- Spring catch that keeps a drone's plug-on wing or tailplane from sliding off its tubes. Six on each aircraft, 3,600 a year.
- Datum: joint plane; heights from the ribs' surface.
- Fixed side: two 2.2 mm screws, 8 mm apart across, 9 mm before the joint. Their seat is 4.5 mm high and falls 5 degrees toward the joint.
- Removable side: a tunnel 14.4 mm wide at its narrowest, with its roof at 4.7 mm and its floor at 1.4 mm. At its mouth, 12.5 mm past the joint, the roof is 2.2 mm higher. A tooth 7 mm wide hangs 1.8 mm down from the roof. Its steep face is 25 mm past the joint, where the tunnel ends.
- It must snap in by itself as the parts meet, and let go under one finger with less than 10 N.
- Pull: 40 N, if someone lifts the aircraft by one wing.
- Outdoors, for years of daily use.

A catch that springs 1.8 mm each day needs hard strip, and stainless 301 doesn't rust. I cut it by laser from 0.5 mm sheet, 14 mm wide, and give it one bend.

The 5 degree bend cancels the seat's slope, so the blade runs level under the roof. On the brake it is bent 2.3 degrees further than it sits, to 7.3 degrees, and therefore presses upward without rattling.

A window of 7.6 x 7.2 mm takes the tooth. Its far edge lies 0.15 mm beyond the tooth's face. The strips beside it total 3.2 mm², so 40 N gives 12.5 MPa.

The blade runs on 12 mm as a finger tab. I estimate 6 N to free it, still to be tried. That makes 6 × 42 = 252 N·mm at the bend, on 0.58 mm³: about 430 MPa, which spring temper bears. The tunnel's floor stops the blade before it can be overbent.

The model, in CadQuery:

```python
"""Root hook, drawn as it sits; on the brake it is bent 2.3 degrees further.

The origin is on the sloping seat, midway between the screws, 9 mm before the joint. x runs toward the joint, z square out of the seat.
"""

import math
import cadquery as cq

RIB_DEPTH = 12.5
HOOK = (14, 0.5)
HOOK_SCREWS = 4
HOOK_ROOT = 3.5
HOOK_BEND = (5, 2.5)
HOOK_TAB = 12
CATCH = 25
HOOK_WINDOW = (7.6, 7.2)


def hook_root():
    """The end of a latch hook that is screwed down; x = 0 is its screws' line."""
    return (
        cq.Workplane("XY")
        .box(2 * HOOK_ROOT, HOOK[0], HOOK[1], centered=(True, True, False))
        .edges("|Z and <X")
        .fillet(1)
        .faces(">Z")
        .workplane(origin=(0, 0, 0))
        .pushPoints([(0, HOOK_SCREWS), (0, -HOOK_SCREWS)])
        .hole(2 * 1.2)
    )


def hook_blade(depth):
    """The rest of a hook on a rib so deep, with the window for the tooth and the finger tab; x = 0 is the end of its bend."""
    angle, (width, length) = math.radians(HOOK_BEND[0]), HOOK_WINDOW
    reach = CATCH + depth - HOOK_ROOT * (1 + math.cos(angle)) - (HOOK_BEND[1] + HOOK[1]) * math.sin(angle) + 0.15
    window = (
        cq.Workplane("XY")
        .center(reach - length / 2, 0)
        .rect(length, width)
        .extrude(HOOK[1])
    )
    return (
        cq.Workplane("XY")
        .box(reach + HOOK_TAB, HOOK[0], HOOK[1], centered=(False, True, False))
        .edges("|Z and >X")
        .fillet(3)
        .cut(window)
    )


depth = RIB_DEPTH

(angle, radius), thick = HOOK_BEND, HOOK[1]
bend = (HOOK_ROOT, 0, thick + radius), (HOOK_ROOT, -1, thick + radius)

elbow = (
    cq.Workplane("YZ", origin=(HOOK_ROOT, 0, 0))
    .center(0, thick / 2)
    .rect(HOOK[0], thick)
    .revolve(angle, (0, thick / 2 + radius, 0), (-1, thick / 2 + radius, 0))
)
blade = hook_blade(depth).translate((HOOK_ROOT, 0, 0)).rotate(*bend, angle)

result = hook_root().union(elbow).union(blade)
```
